Something has to stop a caster wheel from walking off its axle. The axle's end is 40 mm across, with an M12 thread 24 deep in its centre. A bearing's inner ring sits on it, flush with the end, and is 52.8 across outside. Beyond the inner ring is a rubber seal that must not be touched. A retaining ring with a 70 mm bore turns around the same spot, 6 mm thick.

When the wheel is pushed outward, the inner ring presses on this part with up to 2.6 kN. It doesn't turn. The wheel's outer end is 20 mm away, and the screw's head must stay inside it. Fitters take it off to change a wheel. Make 80 a year, for dusty indoor floors.

One screw in the axle's centre is enough, so the part is a thick washer.

Its 50 mm diameter covers 5 mm of the bearing's inner ring all round, and stops short of the seal. The 13.5 mm hole is the normal clearance for M12.

The load comes at the rim and the screw head holds the middle, so the washer bends like a small plate. For these proportions the stress is about force over thickness squared: 2600/5² = 104 N/mm². S235 at 5 mm bears that twice over. With a 12 mm screw head the stack is 17 mm, inside the 20 mm allowed.

It is laser-cut from sheet, tumbled so that no burr lifts it off the ring, and blackened.

CAD program (FreeCAD, mm):

```python
"""End washer."""

import FreeCAD as App
import Part
from FreeCAD import Vector

CLEAR = {3: 3.4, 4: 4.5, 5: 5.5, 6: 6.6, 8: 9, 10: 11, 12: 13.5, 16: 17.5, 20: 22}  # ISO 273, medium
END_WASHER_T = 5
AXLE_D = 50


def sleeve(bore, outside, length):
    part = Part.makeCylinder(outside / 2, length)
    if bore:
        part = part.cut(Part.makeCylinder(bore / 2, length))
    return part


result = sleeve(CLEAR[12], AXLE_D, END_WASHER_T)
Part.show(result)
```
